At the foot of a lift rod, a horizontal pivot lets a wide screed head roll. The 25 mm pivot pin runs fore and aft between two lugs 120 mm apart; flanged bushes, 32 mm outside with 4 mm flanges, go between pin and part. Midway, a vertical rod sleeve of 48 mm diameter, tapered over its last 7 mm to 34 mm at its end, where its M24 thread opens, is welded on with that end 18 mm above the pin's axis. Concrete drag of 2.25 kN acts along the pin, 220 mm below it. The pivot works in cement slurry, and 150 are needed every year.

The drag makes 2.25 x 0.22 = 0.5 kN·m across the pivot, so the bushes should stand as far apart as the lugs allow. The part is a thick tube 111.2 mm long; two 4 mm flanges and 0.8 mm of play fill the 120 mm. With the bushes' middles about 99 mm apart, each carries 5 kN.

It is turned from heavy S355 tube, 52 mm outside, and bored 32 mm right through, so both bushes press into one true bore. Lead-ins start them straight.

A flat is milled 18 mm above the axis, 78 mm long. It is 37.5 mm wide, enough to seat the sleeve's 34 mm end, and at the sides the taper above leaves room for a deep weld. Fore and aft the flat ends in walls 8 mm high. If it were 52 mm long, they would stand only 2 mm from the 48 mm sleeve, and no torch would reach the root just where the drag pulls hardest. The length of 78 mm leaves 15 mm at each end and still stops short of the bushes.

Only 2 mm of wall remains between flat and bore. The sleeve is open there, so only its rim backs this wall, and a deep weld would burn through it. The tube is therefore bored to 26 mm at first, which leaves 5 mm under the weld, and to 32 mm after welding, which also keeps the bore true for the bushes. The model below has the finished bore.

CAD program (build123d, mm):

```python
"""Foot tee. The origin is midway on the pin's axis; z runs along the pin and y points up to the sleeve. SLEEVE_Z and TEE_Z are heights above the floor."""

from build123d import *

LEAD_IN = 0.5
BUSH_D = 32
BUSH_FLANGE = 4
END_PLAY = 0.8
SLEEVE_D = 48
SLEEVE_Z = (690, 766)
TEE_D = 52
TEE_Z = 672
FOOT_GAP = 120
TEE_L = FOOT_GAP - 2 * BUSH_FLANGE - END_PLAY


def outline(corners, plane=Plane.XY):
    """A face through corners (u, v) or (u, v, radius)."""
    with BuildSketch(plane) as sketch:
        Polygon(*[corner[:2] for corner in corners], align=None)
        for u, v, *radius in corners:
            if any(radius):
                fillet(sketch.vertices().sort_by_distance((u, v, 0))[0], radius[0])
    return sketch.sketch


def rectangle(us, vs, radius=0):
    return [(us[0], vs[0], radius), (us[1], vs[0], radius), (us[1], vs[1], radius), (us[0], vs[1], radius)]


def about(size, middle=0):
    return middle - size / 2, middle + size / 2


def plate(corners, thickness, plane=Plane.XY, mode=Mode.ADD):
    extrude(outline(corners, plane), thickness, dir=plane.z_dir, mode=mode)


def block(xs, ys, zs, radius=0, mode=Mode.ADD):
    plate(rectangle(xs, ys, radius), zs[1] - zs[0], Plane.XY.offset(zs[0]), mode)


def seat(d, span, plane=Plane.XY, at=(0, 0), mouths=(0, 1)):
    """A bore for a pin, bush or shaft, with a lead-in at the ends of span that mouths names."""
    r, (a, b), (low, high) = d / 2, span, [LEAD_IN * (k in mouths) for k in (0, 1)]
    profile = list(dict.fromkeys([(0, a), (r + low, a), (r, a + low), (r, b - high), (r + high, b), (0, b)]))
    centre = plane.from_local_coords(at)
    revolve(outline(profile, Plane(centre, plane.x_dir, -plane.y_dir)), Axis(centre, plane.z_dir), mode=Mode.SUBTRACT)


def turned(profile, mode=Mode.ADD):
    """A profile (radius, z) revolved about z."""
    revolve(outline(profile, Plane.XZ), Axis.Z, mode=mode)


def steps(diameters, start=0, bore_d=0, chamfers=1):
    """The profile of a stepped shaft from (diameter, end) pairs, with a lead-in at each end."""
    profile = []
    for d, end in diameters:
        profile += [(d / 2, start), (d / 2, end)]
        start = end
    (r0, z0), (r1, z1) = profile[0], profile[-1]
    return [(bore_d / 2, z0), (r0 - chamfers, z0), (r0, z0 + chamfers), *profile[1:-1], (r1, z1 - chamfers), (r1 - chamfers, z1), (bore_d / 2, z1)]


TEE_PROFILE, TEE_FLAT = steps([(TEE_D, TEE_L / 2)], -TEE_L / 2), SLEEVE_D + 30  # the torch needs 15 before and behind the sleeve

with BuildPart() as tee:
    turned(TEE_PROFILE)
    seat(BUSH_D, about(TEE_L))  # bored to 26 at first, and to this size after the sleeve is welded on
    block(about(TEE_D), (SLEEVE_Z[0] - TEE_Z, TEE_D), about(TEE_FLAT), mode=Mode.SUBTRACT)

result = tee.part
```
